- A sliding carrier for one battery and two electronic units inside a robot's square chassis tube. It goes in loaded, from the rear.
- Tube: bore 112 x 112 mm, 608 mm free between the end frames.
- Datum: the battery's centre. The tube's centre line lies 19 mm to the outer side, +x, because axle ends intrude there.
- Battery: 280 x 60 x 69 mm, 2.15 kg, lithium cells in a PVC sleeve, standing on the floor. Each end is held by a clamp on two M4 studs, at x ±14, y ±155 mm.
- Units: one beyond each end of the battery, centred on x 9, y ±210 mm, each on four standoffs 72 x 76 mm apart.
- One M4 screw comes up through the tube's floor under the middle of each unit.
- Left and right tubes are mirror images; one part for both is wanted.
- Rough ground shakes it; 6 a year.

The tube's floor carries the weight, so the tray has to locate things, slide, and hold the battery down when a jolt lifts it. At 5 g that is 105 N, half of it at each end, where the clamp presses on the pack's top 108 mm inward of the screw: 5.7 N m. Beyond the screw the sheet runs on for 93 mm, flat on the tube's floor, and this takes about half. The other half, 2.9 N m, makes 140 MPa where reliefs beside the battery narrow the sheet to 55 mm; 5052-H32 yields at about 190 MPa. Sheet of 1.5 mm 5052 is enough, laser-cut and bent four times.

It is 607 mm long, 1 mm less than the bay, so pushing it against the front frame brings its nuts over the floor's holes lengthwise. Sideways the tray has 1.2 mm of play each way, and a screw only 0.25 mm in its 4.5 mm hole, so a tapered pin through the hole centres each nut first. Flat wings 109.6 mm wide guide it on the tube's walls, and their chamfered corners help it in.

Beside the battery the sheet turns up 20 mm, with 61 mm between the sides for a 60 mm pack. These four sides, each 91 mm long, stand between the wings, with 2 mm reliefs where bend and wing meet. Left bare, their cut edges would stand 0.5 mm from the battery's PVC sleeve, and those of the reliefs reach 2.5 mm under it; shaking could chafe it through to the cells. So the sides' top edges are rounded to 0.5 mm, and the drawing calls for the same at their ends and round the reliefs, done on the flat blank. After bending, polyester tape 0.25 mm thick goes inside each side and over its edges; 0.5 mm of play is left for the pack.

Clinch nuts, studs and standoffs are pressed into plain holes, so nothing is loose during fitting. The pattern is the same toward both ends, so the tray turned half round fits the opposite beam.

The model, in CadQuery:

```python
"""Tray. The origin lies on its underside, straight below the battery's centre."""

import cadquery as cq

SIDES = (-1, 1)  # left, right
ENDS = (-1, 1)  # front, rear
BEAM = 120
BEAM_WALL = 4
BEAM_L = 640
BEAM_GAP = 180
BEAM_X = (BEAM_GAP + BEAM) / 2
BEAM_IN = BEAM - 2 * BEAM_WALL
FRAME_T = 16
TRAY_X, TRAY_W, TRAY_H, SHEET_T, BEND_R = 131, 64, 20, 1.5, 1.5
TRAY_L = BEAM_L - 2 * FRAME_T - 1
WING_W, WING_EDGE, TRAY_SIDES, TRAY_RELIEF = BEAM_IN - 2.4, 3, (42, 133), 2  # flat wings guide it on the walls; the turned-up sides stand between them
BAY_X = 9
BAY_Y = 210
STANDOFF_D = 4.2
CLINCH_HOLE = 5.4
BAY_HOLES = [(x, y) for x in (-36, 36) for y in (-38, 38)]
STUD_X = 14
STUD_Y = 155
TRAY_HOLES = ([(STANDOFF_D, BAY_X + x, end * BAY_Y + y) for end in ENDS for x, y in BAY_HOLES] + [(CLINCH_HOLE, BAY_X, end * BAY_Y) for end in ENDS]
              + [(4, s * STUD_X, end * STUD_Y) for end in ENDS for s in SIDES])
SIDE_L, SIDE_Y = TRAY_SIDES[1] - TRAY_SIDES[0], sum(TRAY_SIDES) / 2
EDGE_R = 0.5  # spares the battery's sleeve; the sides' ends and the reliefs get it too, by a note on the drawing


def tray_floor():
    """All that stays flat; +x points to the outer wall."""
    middle, outer = TRAY_SIDES[0] - TRAY_RELIEF, TRAY_SIDES[1] + TRAY_RELIEF
    floor = (
        cq.Workplane("XY", origin=(BEAM_X - TRAY_X, 0, 0))
        .rect(WING_W, 2 * middle)
        .pushPoints([(0, end * (TRAY_L / 2 + outer) / 2) for end in ENDS])
        .rect(WING_W, TRAY_L / 2 - outer)
        .extrude(SHEET_T)
        .edges("|Z")
        .chamfer(WING_EDGE)
    )
    floor = floor.union(cq.Workplane("XY").rect(TRAY_W - 2 * (BEND_R + 2 * SHEET_T), TRAY_L).extrude(SHEET_T))
    for d, x, y in TRAY_HOLES:
        floor = floor.cut(cq.Workplane("XY").moveTo(x, y).circle(d / 2).extrude(SHEET_T))
    return floor


channel = (
    cq.Workplane("XY")
    .box(TRAY_W, SIDE_L, TRAY_H, centered=(True, True, False))
    .edges("|Y and <Z")
    .fillet(BEND_R + SHEET_T)
    .faces("<Y or >Y or >Z")
    .shell(-SHEET_T)
)

tray = tray_floor()
for end in ENDS:
    tray = tray.union(channel.translate((0, end * SIDE_Y, 0)))
tray = tray.faces(">Z").edges().fillet(EDGE_R)  # the sides' top edges, which are then taped

result = tray
```
